Please design the upper frame plate of a camera quadcopter, 200 a year. Datum: aircraft centre, x to the nose, mm.

Below, M3 screws tie it to four arm blocks at radii 89 and 99 on the 45° diagonals, leg brackets at (0, ±52.5) and (0, ±63.5), posts at (97, ±26) and (-94, ±51), and a radio at (117, ±13) and (139, ±13). The radio's plugs rise within x 122 to 134, y ±5.

On top, M3 fixings hold the electronics at (-92, ±19), (68, ±19), (±28, ±19), (±11, ±45) and (±11, ±65). M5 antennas hang at (166, 0) and (-111, 56). Leads need 13 mm clear at (±46, ±55) and (102, 0).

Shell bosses, 8 mm across, stand at (168, ±28), (±22, ±78) and (-124, ±49).

Each arm pushes inward with 172 N. The plate must not screen the antennas.

The plate is a flat compression member with many holes, close to two antennas. Aluminium would screen them, so I use 2 mm phenolic laminate, routed in one setting with all its holes.

The outline runs out to the four arm blocks and draws in to y = 70 between them, which clears the bosses at (±22, ±78). At the nose it narrows to a tongue 14 mm wide that carries the front antenna between two more bosses.

Screws from above pass 3.4 mm holes. Where something must be screwed down on top, the hole is 4.2 mm and takes a press-in nut or standoff, since a thread cut in 2 mm of laminate would strip. The lead holes are 16 mm, which leaves room for a grommet with a 13 mm bore.

Three windows of 34 x 30 mm on the centre line save weight, and one of 18 x 17 mm passes the radio's plugs. All outline corners have R5.

CAD program (CadQuery, mm):

```python
"""Upper plate."""

import cadquery as cq

ARM_BEARINGS = (45, 135, 225, 315)
PLATE_T = 2
BLOCK_R = 94
BLOCK_TOP_HOLES = [(-5, 0), (5, 0)]
POSTS = [(97, -26), (97, 26), (-94, -51), (-94, 51)]
PRESS_HOLE = 4.2
GROMMET_HOLE = 16
ARM_GROMMET = (46, 55)
LEAD_DROP_AT = 102
UPPER_OUTLINE = [(173, 7), (156, 7), (146, 19), (104, 34), (78, 50), (80, 68), (68, 80), (50, 70), (-50, 70), (-68, 80), (-86, 62), (-117, 62), (-117, 47), (-111, 38)]
UPPER_WINDOWS = [(x, 0, 34, 30) for x in (-60, 0, 56)]
SIGNS = [(1, 1), (-1, 1), (-1, -1), (1, -1)]
DECK_HOLES = [(x, y) for x in (-28, 28) for y in (-19, 19)]
BOARD_HOLES = [(-92, -19), (-92, 19), (68, -19), (68, 19)]
ESC_AT = (18, 55)
ESC_SCREWS = [(-7, -10), (-7, 10)]
RADIO_AT = 128
RADIO_SCREWS = [(x, y) for x in (-11, 11) for y in (-13, 13)]
RADIO_WINDOW = (18, 17)
ANTENNAS, ANTENNA_STUD = [(166, 0), (-111, 56)], 5  # upright at nose and tail: the battery never hides both
BRACKET_HOLES = (52.5, 63.5)
SCREW_CLEAR = {1.6: 1.8, 2: 2.4, 2.5: 2.9, 3: 3.4, 4: 4.5}


def block_place(k):
    return cq.Location((0, 0, 0), (0, 0, 1), ARM_BEARINGS[k]) * cq.Location((BLOCK_R, 0, 0))


def spot(place, x=0, y=0):
    return (place * cq.Location((x, y, 0))).toTuple()[0][:2]


def on_blocks(holes):
    return [spot(block_place(k), *hole) for k in range(4) for hole in holes]


BRACKET_SCREWS = [(0, s * y) for s in (-1, 1) for y in BRACKET_HOLES]
ESCS = [cq.Location((sx * ESC_AT[0], sy * ESC_AT[1], 0), (0, 0, 1), 90 - 90 * sx) for sx, sy in SIGNS]
ESC_HOLES = [spot(place, *hole) for place in ESCS for hole in ESC_SCREWS]
GROMMETS = [(sx * ARM_GROMMET[0], sy * ARM_GROMMET[1]) for sx, sy in SIGNS] + [(LEAD_DROP_AT, 0)]
UPPER_HOLES = {SCREW_CLEAR[3]: on_blocks(BLOCK_TOP_HOLES) + BRACKET_SCREWS + POSTS + [(RADIO_AT + x, y) for x, y in RADIO_SCREWS], PRESS_HOLE: BOARD_HOLES + DECK_HOLES + ESC_HOLES,
               ANTENNA_STUD + 0.2: ANTENNAS}


def frame_plate(half_outline, windows, holes):
    outline = half_outline + [(x, -y) for x, y in half_outline[::-1]]
    plate = cq.Workplane("XY").polyline(outline).close().extrude(PLATE_T).edges("|Z").fillet(5)
    for x, y, length, width in windows:
        plate = plate.cut(cq.Workplane("XY").center(x, y).rect(length, width).extrude(PLATE_T).edges("|Z").fillet(5))
    for d, places in holes.items():
        plate = plate.cut(cq.Workplane("XY").pushPoints(places).circle(d / 2).extrude(PLATE_T))
    return plate


result = frame_plate(UPPER_OUTLINE, UPPER_WINDOWS + [(RADIO_AT, 0, *RADIO_WINDOW)], {**UPPER_HOLES, GROMMET_HOLE: GROMMETS})
```
